The shoulder strap of a drawing tube needs an adjuster that holds under tension and feeds through when slack.

The strap is 25 x 1.2 mm webbing. From a fixed bridge below, it comes up, goes round your part, returns to the bridge, comes up again and passes through your part to the shoulder. So three layers lie below the part and one above.

Take the strap's line as datum. It lies 8.5 mm above a rib on the tube, and your part must slide along without touching that rib. The user moves it by hand, often with cold fingers.

Tension reaches 200 N. Rain and sun are normal. Make 50,000 a year.

Three cross bars between two side rails do the job. The webbing runs twice round the middle bar, and tension pinches the layers between the bars; slack, they slide.

The bars span 27 mm, which gives the webbing 2 mm of play. The middle one is 8 x 4 mm and the outer ones 6 x 4 mm, at 11 mm centres. This leaves 4 mm openings for two layers, 2.4 mm thick in all. Under tension the webbing crosses the openings about 53° off its line, so it bends the bars mainly across their 4 mm thickness. With 200 N on either side, the middle one takes 2 x 200 x sin 53° = 320 N. Its ends are fast in the rails, so it sees 320 x 27 / 12 = 720 N mm, about 42 MPa. Acetal yields at about 65 MPa, so it carries that, and it is slippery enough for the strap to feed. Sun makes plain acetal brittle, so the grade must be black and UV-stabilised.

The rails are elliptical, 33 mm long and 8 mm high, so fingers can grip them. They clear the rib by 4.5 mm. All bars have round edges to spare the webbing. The part is injection moulded, parted in its middle plane, without slides.

The model, in FreeCAD:

```python
"""Slider."""

import FreeCAD as App
import Part
from FreeCAD import Vector

STRAP_W = 25
SLOT_W, RAIL = STRAP_W + 2, 4
SLIDER_L, SLIDER_H = 33, 8
BAR_W, BAR_T, END_BAR, BAR_STEP = 8, 4, 6, 11  # the middle bar's width, every bar's thickness, the outer bars' width, and the step from bar to bar

y = -SLOT_W / 2
ellipse = Part.Ellipse(Vector(SLIDER_L / 2, y, 0), Vector(0, y, SLIDER_H / 2), Vector(0, y, 0))
rail = Part.Face(Part.Wire(ellipse.toShape())).extrude(Vector(0, -RAIL, 0))
outer = [e for e in rail.Edges if abs(e.CenterOfMass.y - (y - RAIL)) < 1e-3]
rail = rail.makeFillet(0.8, outer)
rails = [rail, rail.mirror(Vector(0, 0, 0), Vector(0, 1, 0))]


def make_bar(x, width):
    r = BAR_T / 2
    dx = width / 2 - r
    y = -(SLOT_W + RAIL) / 2
    a, b = Vector(x - dx, y, -r), Vector(x + dx, y, -r)
    c, d = Vector(x + dx, y, r), Vector(x - dx, y, r)
    outline = Part.Wire([
        Part.LineSegment(a, b).toShape(),
        Part.Arc(b, Vector(x + width / 2, y, 0), c).toShape(),
        Part.LineSegment(c, d).toShape(),
        Part.Arc(d, Vector(x - width / 2, y, 0), a).toShape(),
    ])
    return Part.Face(outline).extrude(Vector(0, SLOT_W + RAIL, 0))


bars = [make_bar(0, BAR_W), make_bar(-BAR_STEP, END_BAR), make_bar(BAR_STEP, END_BAR)]

slider = rails[0].multiFuse(rails[1:] + bars)

# the bars' outlines on the inner faces of the rails
outlines = [
    e for e in slider.Edges
    if abs(abs(e.CenterOfMass.y) - SLOT_W / 2) < 1e-3 and not isinstance(e.Curve, Part.Ellipse)
]
result = slider.makeFillet(0.5, outlines)
Part.show(result)
```
